The fixed part of a small outrunner motor joins a quadcopter's arm to the stator and the bearings. Heights are in mm above the arm. Four M3 screws come up through the arm on a 16 circle. The stator core has an 11.4 bore with a flat 5.35 from the axis, and sits from 7.3 to 13.25. Two bearings, 4 x 9 x 4, carry the shaft and must be as far apart as the height allows; a rotating collar passes at 15. The rotor's steel ring, 28 across, turns from 6.5 upward. Three motor wires leave under the core toward the arm. The rotor pulls up with 12 N and the stator reacts 0.12 N·m. It runs outdoors in dust. With four motors on an aircraft, 6,000 are made a year.

Both bearings and the stator must share one axis, so the base is turned, from aluminium 7075-T6, and then milled.

A column 14.2 mm high holds the bearings inside, at 0.5 and 10.2 mm, with a 7.8 mm land between them. Their centres are 9.7 mm apart, and the top stays 0.8 mm under the collar. The seats are 0.01 mm tight. Outside, the core is bonded against a shoulder at 7.3 mm with a 0.02 mm glue line. A milled flat clocks it and takes the torque, and leaves 0.8 mm of wall round the bearing.

The foot is 4 mm thick, which gives the M3 screws 4 mm of thread. Four windows leave spokes 6 mm wide for the screws, with 1.5 mm of metal beside each thread; the wires leave through one window. A rim 27.2 mm across joins the spokes and ends at 6.1 mm, 0.4 mm under the turning ring.

CAD program (FreeCAD, mm):

```python
"""Motor base. Four spokes carry the rim; the column holds the stator outside and both bearings inside."""

import math
import FreeCAD as App
import Part
from FreeCAD import Vector

FOOT_CIRCLE = 16
BASE_FOOT_R, BASE_RIM_R, BASE_RIM_IN = 12.2, 13.6, 12.3
BASE_FLOOR, BASE_CONE, BASE_WINDOW, BASE_H = 4, 4.6, 4.2, 6.1
SPOKE_W, WINDOW_R = 6, 2.6
COLUMN_D, SHOULDER_D, COLUMN_H, LAND_D = 11.4, 12.4, 14.2, 7.8
COLUMN_FLAT = 5.35  # from the axis, on the side of the leads; it clocks the sheets and takes the torque
BEARING_D = 9
BEARING_W = 4
Z_BEARINGS = (0.5, COLUMN_H - BEARING_W)
LEAD_IN = 0.3
Z_CORE = 7.3
BOND = 0.02  # glue line
BEARING_PRESS = 0.01

Z_AXIS = Vector(0, 0, 1)


def turned(u, v, angle):
    c, s = math.cos(math.radians(angle)), math.sin(math.radians(angle))
    return u * c - v * s, u * s + v * c


def turn_section(points):
    """Half the section (radius, z) of a round piece."""
    corners = [Vector(r, 0, z) for r, z in points]
    return Part.Face(Part.makePolygon(corners + corners[:1]))


FOOT_HOLES = [turned(FOOT_CIRCLE / 2, 0, a) for a in (45, -45, 135, -135)]  # the two on +x, away from the leads, first


def base_window():
    """The opening between two of the base's spokes, on +x."""
    apex, far = SPOKE_W / 2 * math.sqrt(2), BASE_RIM_R + 5
    inner = SHOULDER_D / 2 + 1
    corners = [Vector(inner, apex - inner, 0), Vector(far, apex - far, 0), Vector(far, far - apex, 0), Vector(inner, inner - apex, 0)]
    window = Part.Face(Part.makePolygon(corners + corners[:1])).extrude(Vector(0, 0, BASE_WINDOW))
    inner_edges = [e for e in window.Edges if e.BoundBox.ZLength > BASE_WINDOW / 2 and e.CenterOfMass.x < inner + 1]
    return window.makeFillet(WINDOW_R, inner_edges)


def column_flat(ease):
    """What the flat takes off the column's circle, on -x."""
    return Part.makeBox(2, COLUMN_D, COLUMN_H, Vector(ease - COLUMN_FLAT - 2, -COLUMN_D / 2, Z_CORE))


seat, land, column, low, high = (BEARING_D - BEARING_PRESS) / 2, LAND_D / 2, COLUMN_D / 2 - BOND, Z_BEARINGS[0] + BEARING_W, Z_BEARINGS[1]
section = turn_section([(seat + LEAD_IN, 0), (BASE_FOOT_R, 0), (BASE_RIM_R, BASE_CONE), (BASE_RIM_R, BASE_H), (BASE_RIM_IN, BASE_H), (BASE_RIM_IN, BASE_FLOOR),
                        (SHOULDER_D / 2, BASE_FLOOR), (SHOULDER_D / 2, Z_CORE), (column, Z_CORE), (column, COLUMN_H - LEAD_IN), (column - LEAD_IN, COLUMN_H),
                        (seat + LEAD_IN, COLUMN_H), (seat, COLUMN_H - LEAD_IN), (seat, high), (land, high), (land, low), (seat, low), (seat, LEAD_IN)])
base = section.revolve(Vector(0, 0, 0), Z_AXIS, 360)

window = base_window()
for angle in (0, 90, 180, 270):
    base = base.cut(window.rotated(Vector(0, 0, 0), Z_AXIS, angle))
base = base.cut(column_flat(BOND))
for x, y in FOOT_HOLES:
    base = base.cut(Part.makeCylinder(1.5, COLUMN_H, Vector(x, y, -1)))  # M3

result = base.removeSplitter()
Part.show(result)
```
